- Holds a skateboard's deck away from its truck, so that the wheels can rise when the board leans.
- Datum: middle of the bolt group, on the truck's mounting face.
- Truck flange below: 60 mm wide, from 37 mm behind to 60 mm ahead; from 36 mm ahead it narrows to a 22 mm nose. Corners 6 mm.
- Above: the deck's flat underside.
- At full lean the wheels' tops stand 11 mm above the mounting face.
- Four bolts, 4.83 mm, at 41.3 mm across x 54 mm along. They are 44.45 mm long and also pass 15 mm of deck, 5 mm of flange and a 6 mm nut.
- Clamped by the bolts; 1000 N from the rider, 3000 N in a landing.
- Outdoors, wet. Light weight matters.
- 20,000 a year.

The height lies between 11 mm, where the wheels would touch, and 18 mm, where the bolts run out. 12.7 mm clears the wheels by about 2 mm and leaves thread beyond the nut.

A solid block that thick would be heavy and would sink as it cooled. This is a tray, injection moulded in glass-filled polypropylene, which damp does not harm. A 2.5 mm floor lies on the truck, and walls of about 2.7 mm follow the flange's outline. Three cross ribs and one long rib, 2 mm at their tops, hold up the deck inside.

Bosses of 10 mm surround the bolts and take their clamping force straight through. The holes narrow from 5.6 to about 5.2 mm and still pass the bolt. Walls, ribs and holes have 1° of draft, and the pocket floors have 0.7 mm fillets. In a landing the outer wall alone would carry 3000 N on some 750 mm², about 4 MPa.

CAD program (FreeCAD, mm):

```python
"""Riser. A ribbed tray; its floor lies on the baseplate."""

import math

import FreeCAD as App
import Part
from FreeCAD import Vector

bolt_pattern = (41.3, 54)  # standard short truck pattern, 1 5/8 x 2 1/8 in
plate_width, plate_back, plate_front, plate_nose, nose_width, plate_corner = 60, -37, 36, 60, 22, 6
riser_thick, riser_wall, riser_boss, riser_hole = 12.7, 2.5, 10, 5.6
riser_rib, riser_fillet = 2, 0.7
mould_draft = 1
bolt_spots = [(x * bolt_pattern[0] / 2, y * bolt_pattern[1] / 2) for x, y in ((1, 1), (-1, 1), (-1, -1), (1, -1))]


def plate_outline(z=0, inset=0):
    side = [(plate_width / 2, plate_back), (plate_width / 2, plate_front), (nose_width / 2, plate_nose)]
    points = [Vector(x, y, z) for x, y in side + [(-x, y) for x, y in reversed(side)]]
    outline = Part.makePolygon(points + points[:1])
    core = outline.makeOffset2D(-plate_corner).Wires[0]  # in and out again rounds the corners
    return core.makeOffset2D(plate_corner - inset).Wires[0]


# pockets
pocket_depth = riser_thick - riser_wall
pocket_draft = pocket_depth * math.tan(math.radians(mould_draft))
pockets = Part.makeLoft(
    [plate_outline(riser_wall, riser_wall + pocket_draft), plate_outline(riser_thick, riser_wall)], True, True
)

rib_top, rib_foot = riser_rib / 2, riser_rib / 2 + pocket_draft
rib_section = [
    Vector(-rib_foot, -plate_nose, riser_wall),
    Vector(rib_foot, -plate_nose, riser_wall),
    Vector(rib_top, -plate_nose, riser_thick),
    Vector(-rib_top, -plate_nose, riser_thick),
]
long_rib = Part.Face(Part.makePolygon(rib_section + rib_section[:1])).extrude(Vector(0, 2 * plate_nose, 0))
cross_rib = long_rib.rotated(Vector(0, 0, 0), Vector(0, 0, 1), 90)
ribs = [long_rib] + [cross_rib.translated(Vector(0, i * bolt_pattern[1] / 2, 0)) for i in (-1, 0, 1)]
bosses = [
    Part.makeCone(riser_boss / 2 + pocket_draft, riser_boss / 2, pocket_depth, Vector(x, y, riser_wall))
    for x, y in bolt_spots
]
pockets = pockets.cut(ribs + bosses).removeSplitter()

riser_draft = riser_thick * math.tan(math.radians(mould_draft))
riser = Part.makeLoft([plate_outline(), plate_outline(riser_thick, -riser_draft)], True, True)
riser = riser.cut(pockets).removeSplitter()

# pocket floors
floor_edges = [e for e in riser.Edges if all(abs(v.Z - riser_wall) < 1e-4 for v in e.Vertexes)]
riser = riser.makeFillet(riser_fillet, floor_edges)

holes = [
    Part.makeCone(riser_hole / 2, riser_hole / 2 - riser_draft, riser_thick, Vector(x, y, 0)) for x, y in bolt_spots
]
riser = riser.cut(holes)

result = riser
Part.show(result)
```
